A robot's cables rise through a steel tube in the middle of its turning column, and this piece hangs that tube from the column and keeps the gear grease outside it. Taking the column's machined top face as zero, the column has a 120 mm bore 16 mm deep, an O-ring of 132 mm mean diameter in its face, and five M8 threads at 80 mm radius, at 10, 90, 170, 250 and 290°; the face is clear to 104 mm radius. The tube is 100 mm outside and 90 mm inside, with an M100x2 thread at its upper end, which stands 2 mm above the face, and a cable bracket sits on top over the threads at 250 and 290°. The tube turns with the column, and its lower end runs in a 100 mm shaft seal in the fixed base, about 235 mm below the face. Loads are only the tube's weight, the pull of the cables and the drag of that seal, which twists the tube both ways. We build 100 a year.

The loads are light and the shape is round, so I turn it from hollow 6061-T6 bar. A spigot of 119.94 mm, 15 mm long, centres it in the column's bore and leaves 1 mm below. The same spigot gives the length for 13 mm of M100x2 thread, so the tube needs no flange of its own.

The tube screws up against a shoulder 2 mm above the seat, which sets its height, and thread sealant keeps grease out of the joint. It must be a sealant that sets, so that the shaft seal's drag can't unscrew the tube. Above the shoulder the bore is 90 mm, the same as the tube's, with a chamfered mouth, so cables meet no step.

The flange is 192 mm across and 8 mm thick. It covers the O-ring and leaves 11.5 mm of metal outside the 9 mm screw holes. Its flat top is the bracket's seat, and two of the five screws hold both.

The model, in CadQuery:

```python
"""Conduit flange."""

import math
import cadquery as cq

SLIP = 0.03
CLEARANCE = {3: 3.4, 4: 4.5, 6: 6.6, 8: 9, 10: 11, 12: 13.5, 16: 17.5, 20: 22}
CONDUIT_R = 50


def polar(r, angle):
    return r * math.cos(math.radians(angle)), r * math.sin(math.radians(angle))


CONDUIT_BOLTS = [polar(80, angle) for angle in (250, 290, 10, 90, 170)]
CONDUIT_FLANGE_THICK = 8
CONDUIT_FLANGE = [
    (CONDUIT_R, -15),
    (60 - SLIP - 1, -15),
    (60 - SLIP, -15 + 1),
    (60 - SLIP, 0),
    (96 - 0.5, 0),
    (96, 0.5),
    (96, CONDUIT_FLANGE_THICK - 1),
    (96 - 1, CONDUIT_FLANGE_THICK),
    (45 + 2, CONDUIT_FLANGE_THICK),
    (45, CONDUIT_FLANGE_THICK - 2),
    (45, 2),
    (CONDUIT_R, 2),
]

result = (
    cq.Workplane("XZ")
    .polyline(CONDUIT_FLANGE)
    .close()
    .revolve(360, (0, 0, 0), (0, 1, 0))
    .faces(">Z")
    .workplane(origin=(0, 0, CONDUIT_FLANGE_THICK))
    .pushPoints(CONDUIT_BOLTS)
    .hole(CLEARANCE[8])
)
```
